In a one-handed bolt cutter, each handle is a steel channel with 2 mm walls 4.2 mm apart, and it drives a 4 mm thick jaw tail that lies between them. The pin for this joint passes a 5 mm hole in the upper wall, a 5 mm hole in the jaw and a 4 mm hole in the lower wall; the jaw must swing freely through 27° under up to 1.84 kN, and the walls mustn't be squeezed together when the pin is fixed. With two joints in a tool, the yearly need is 200,000, and nothing may stand more than 10 mm from the channel's middle plane.

Fixing the pin must not pinch the channel, so it is riveted to one wall only. A 4.9 mm journal, 6.2 mm long, runs through the upper wall and the jaw and stands with its shoulder on the inside of the lower wall. A 4 mm tenon goes on through that wall and is spun to a 6.5 mm head, which clamps 2 mm of steel and nothing else.

The load splits over two shear planes: 920 N on the tenon's 12.6 mm² is 73 MPa. That is low enough for plain 23MnB4 heading wire without hardening, which also keeps the tail soft for spinning.

Cold heading forms the upper head, 8 mm wide and 2.8 mm high, and the step in one piece. The head ends 6.9 mm from the middle plane. The pin is blackened before it is set.

The part in CadQuery (millimetres):

```python
"""Tail rivet."""

import math

import cadquery as cq

JAW_T = 4
HOLE_D = 5
RIVET_PLAY = 0.1
SHEET = 2
GAP = JAW_T + 0.2  # inside the channel
WALL_Z = GAP / 2 + SHEET
TENON = 4
TAIL_RIVET = (HOLE_D, TENON, 2 * WALL_Z, SHEET, 0, 8, 2.8)
RIM = 0.5
SET_SPREAD, SET_H = 2.5, 1.7  # the heads that are spun on underneath


def rivet_head(z, d, h):
    """A round head that stands on z."""
    rim = z + (RIM if h > 0 else -RIM)
    half_angle = math.atan((z + h - rim) / (d / 2))
    radius = d / 2 / math.sin(2 * half_angle)
    middle = (
        radius * math.sin(half_angle),
        z + h - radius * (1 - math.cos(half_angle)),
    )
    return (
        cq.Workplane("XZ")
        .moveTo(0, z)
        .lineTo(d / 2, z)
        .lineTo(d / 2, rim)
        .threePointArc(middle, (0, z + h))
        .close()
        .revolve(360, (0, 0, 0), (0, 1, 0))
    )


def rivet(hole, tenon, grip, below, above, head_d, head_h):
    pin = cq.Workplane("XY").cylinder(grip, tenon / 2)
    body = (
        cq.Workplane("XY", origin=(0, 0, (below - above) / 2))
        .cylinder(grip - below - above, (hole - RIVET_PLAY) / 2)
    )
    return (
        pin.union(body)
        .union(rivet_head(grip / 2, head_d, head_h))
        .union(rivet_head(-grip / 2, tenon + SET_SPREAD, -SET_H))
    )


result = rivet(*TAIL_RIVET)
```
